The upper arm of a hand-set solar panel holder on a toy car: a bar with a friction pivot at each end, 52 mm apart, axes parallel.

Datum: the lower pivot, on the arm's middle plane. There the link below offers a ring, 8.4 mm across, on the far side of that plane. Its eye has two lands 4.9 mm apart and 2.9 mm deep, with a 5.8 mm bore behind them to a depth of 5.2 mm. At the upper pivot the next piece brings a hollow 5.0 mm peg, 2.9 mm long to a 5.1 mm bead and 4.5 mm in all, and also has its 8.4 mm ring on the far side.

A 15 g head has its centre 20 mm past the upper pivot. Each joint must hold it in any position, fold more than a right angle both ways, and snap together by a child's hand. Expect knocks. 100,000 a year.

The head loads the lower pivot with 0.147 N × 72 mm = 11 mN m, so stiffness is no problem; friction and knocks shape the part.

Both rings lie on the near side of the middle plane, so neighbouring bars stay in line. The full 7 mm bar starts 4.5 mm from each pivot, clear of the neighbours' 4.2 mm radius, and only its near half runs on into the rings. Those half sections are the weak place under a hard side push.

The lower end carries a hollow 5.0 mm peg, which springs the eye below it by 0.1 mm and clicks home with a 5.1 mm bead. The upper end has a matching eye with lands 4.9 mm apart.

In solid ABS a 7 mm bar would sink and cool slowly. Two 3.8 mm slots run through it, leaving side walls of 1.6 mm and a bridge in the middle. Everything but the low bead, which strips from the mould, draws straight from a tool parted on the middle plane.

The model, in OpenSCAD:

```openscad
// Long link.

$fn = 96;

EPS = 0.01;
WALL = 1.4;
DRAFT = 1.0;
FINE_DRAFT = 0.6;  // the peg's core
LEAD_IN = 0.3;
LONG_L = 52;
RING_D = 8.4;
RING_W = 5.2;
RING_NOTCH_W = 3.6;
RING_NOTCH_DEPTH = 1.1;
RING_EDGE_R = 0.25;
PEG_D = 5;
PEG_L = 4.5;
PEG_SEAT_L = 2.9;
PEG_HOLE_D = 1.8;
BOSS_BORE = 5.8;
EYE_GRIP = 0.1;
EYE_LAND_W = 1.8;
PEG_CORE_D = 3.2;
PEG_CORE_END = -3.5;
// a low bead behind the peg's tapered tip clicks over the lands, and strips from the mould
BEAD_D = 5.1;
BEAD_L = 0.3;
BAR_D = 7;
BAR_START = 4.5;
BAR_END_R = 2.8;
SLOT_W = 3.8;
SLOT_START = 6.2;

// How far a drafted wall leans in over a height.
function lean(height, angle = DRAFT) = abs(height) * tan(angle);

// A drafted block, centred on the Z axis. It is width across at z[0] and narrows toward z[1].
module block(width, length, z, angle = DRAFT) {
    tip = width / 2 - lean(z[1] - z[0], angle);
    rotate([90, 0, 0])
        linear_extrude(length, center = true)
            polygon([[-width / 2, z[0]], [width / 2, z[0]], [tip, z[1]], [-tip, z[1]]]);
}

// A drafted round post, d across at z[0] and narrowing toward z[1].
module post(d, z, angle = DRAFT) {
    tip = d / 2 - lean(z[1] - z[0], angle);
    up = z[1] > z[0];
    translate([0, 0, min(z)])
        cylinder(h = abs(z[1] - z[0]), r1 = up ? d / 2 : tip, r2 = up ? tip : d / 2);
}

// A cutter shaped like a post, which runs on past its open end at z[0].
module bore(d, z, angle = DRAFT) {
    post(d + 2 * lean(EPS, angle), [z[0] - sign(z[1] - z[0]) * EPS, z[1]], angle);
}

// Half of a lap joint, on the +Z side of the arm's middle plane, with two notches in its outer face.
module pivot_ring(floor) {
    edge_z = RING_W - RING_EDGE_R;
    edge_x = RING_D / 2 - lean(edge_z) - RING_EDGE_R / cos(DRAFT);
    difference() {
        rotate_extrude()
            polygon(concat(
                [[0, 0], [RING_D / 2, 0]],
                [for (i = [0:8]) let (a = DRAFT + (90 - DRAFT) * i / 8)
                    [edge_x + RING_EDGE_R * cos(a), edge_z + RING_EDGE_R * sin(a)]],
                [[0, RING_W]]
            ));
        block(RING_NOTCH_W + 2 * lean(EPS, 5), 2 * RING_D,
              [RING_W + EPS, RING_W - RING_NOTCH_DEPTH], angle = 5);
        bore(BOSS_BORE, [RING_W, floor]);
    }
}

module pivot_eye() {
    difference() {
        union() {
            pivot_ring(-EPS);
            block(EYE_LAND_W, RING_D - WALL, [0, PEG_SEAT_L]);
        }
        translate([0, 0, -EPS])
            linear_extrude(PEG_SEAT_L + 2 * EPS)
                scale([BOSS_BORE / 2 - 0.1, (PEG_D - EYE_GRIP) / 2])
                    circle(r = 1);
        bore(BOSS_BORE + 0.1, [0, 3 * LEAD_IN], angle = 35);
    }
}

// The hollow boss whose peg is pushed into the previous link's eye.
module pivot_boss() {
    seat = PEG_D / 2;
    bead = BEAD_D / 2;
    crest = -PEG_SEAT_L - (bead - seat);
    difference() {
        union() {
            rotate_extrude()
                polygon([
                    [0, WALL / 2],
                    [0, -PEG_L],
                    [seat - LEAD_IN / 2, -PEG_L],
                    [bead, crest - BEAD_L],
                    [bead, crest],
                    [seat, -PEG_SEAT_L],
                    [seat, WALL / 2]
                ]);
            pivot_ring(WALL);
        }
        bore(PEG_CORE_D, [WALL, PEG_CORE_END], angle = FINE_DRAFT);
        translate([0, 0, -PEG_L - EPS])
            cylinder(h = PEG_L + WALL, d = PEG_HOLE_D);
    }
}

// A round bar along X with rounded ends.
module bar(start, end, r) {
    rotate([0, 90, 0])
        rotate_extrude()
            polygon(concat(
                [[0, start]],
                [for (i = [24:-1:0]) let (a = 90 * i / 24)
                    [BAR_D / 2 - r * (1 - cos(a)), start + r * (1 - sin(a))]],
                [for (i = [0:24]) let (a = 90 * i / 24)
                    [BAR_D / 2 - r * (1 - cos(a)), end - r * (1 - sin(a))]],
                [[0, end]]
            ));
}

// The half of a round bar that runs on into its ring.
module neck(d, length) {
    difference() {
        rotate([0, 90, 0])
            cylinder(h = length, d = d);
        translate([-1, -d, -d])
            cube([length + 2, 2 * d, d]);
    }
}

// Keeps a neck out of its ring's bore.
module ring_room(x = 0) {
    translate([x, 0, -EPS])
        cylinder(h = RING_W + EPS, d = RING_D - WALL);
}

// A slot along the pivots' direction, drafted from the middle plane both ways.
module through_slot(width, start, end) {
    height = BAR_D / 2 + 0.1;
    for (side = [0, 1])
        mirror([0, 0, side])
            hull()
                for (x = [start + width / 2, end - width / 2])
                    translate([x, 0, 0])
                        cylinder(h = height, r1 = width / 2, r2 = width / 2 + lean(height));
}

length = LONG_L;

union() {
    difference() {
        union() {
            bar(BAR_START, length - BAR_START, BAR_END_R);
            neck(BAR_D, length);
        }
        ring_room();
        ring_room(length);
        through_slot(SLOT_W, SLOT_START, (length - WALL) / 2);
        through_slot(SLOT_W, (length + WALL) / 2, length - SLOT_START);
    }
    pivot_boss();
    translate([length, 0, 0])
        pivot_eye();
}
```
